On a clock with concentric hands, a fixed tube separates the minute arbor from the hour wheel. It steadies the one and carries the other.

Distances run forward from the front face of the movement's front plate.
- The plate is 2 mm thick with a 4.5 mm hole. A pinion runs 0.1 mm behind it, so nothing may stand out at the back.
- The minute arbor, 3.16 mm in diameter, passes right through and turns once an hour. Its front end needs support close behind the minute hand, whose back is at 7.8 mm.
- The hour wheel's pipe has a 4.3 mm bore, lies between 0.1 and 7.6 mm, and turns once in 12 hours.
- The loads are the hands' weight and a light finger push when they are set. Drag on the minute arbor must be as low as possible.
- 400 a year.

Steel turns inside this tube and brass outside it, with next to no oil, so it is turned from phosphor bronze and left uncoated.

The rear 2 mm is 4.52 mm in diameter and presses into the plate, flush at the back. In front of the plate the outside is 4.22 mm, which gives the hour wheel 0.08 mm of clearance. The hour wheel's weight then rests on the pipe and not on the minute arbor.

The pipe ends at 7.6 mm, 0.2 mm behind the minute hand, so it supports the arbor as near to the hand as possible. Only the last 2.5 mm of the bore, reamed to 3.2 mm, touches the arbor. The 7 mm behind that is opened to 3.4 mm, which keeps the contact short and avoids rubbing if the bore isn't quite straight.

The wall is 0.41 mm at its thinnest, enough for the weight of two light hands.

CAD program (FreeCAD, mm):

```python
"""Hour pipe. z runs forward, and the plate's front face is at z = 49.5.

FRONT_Y, FRONT_FACE, MINUTE_HAND_Y and PIPE_END are places along z with the sign reversed.
"""

import FreeCAD as App
import Part
from FreeCAD import Vector

PRESS, PLAY, SHAKE = 0.02, 0.04, 0.1  # interference, running clearance, end play
FRONT_Y = -47.5
FRONT_T = 2
FRONT_FACE = FRONT_Y - FRONT_T
MINUTE_HAND_Y = -57.3
PIPE_BORE = 3.2
PIPE_END = MINUTE_HAND_Y + 2 * SHAKE


def drill(d, start, depth):
    """A drill up the z axis from start, ending in the drill's point."""
    body = Part.makeCylinder(d / 2, depth, Vector(0, 0, start))
    point = Part.makeCone(d / 2, 0, 0.3 * d, Vector(0, 0, start + depth))
    return body.fuse(point)


pipe = Part.makeCylinder((4.5 + PRESS) / 2, FRONT_T, Vector(0, 0, -FRONT_Y))
pipe = pipe.fuse(
    Part.makeCylinder((4.3 - 2 * PLAY) / 2, FRONT_FACE - PIPE_END, Vector(0, 0, -FRONT_FACE))
)
pipe = pipe.cut(Part.makeCylinder(PIPE_BORE / 2, FRONT_Y - PIPE_END, Vector(0, 0, -FRONT_Y)))
pipe = pipe.cut(drill(3.4, -FRONT_Y, depth=7))

result = pipe
Part.show(result)
```
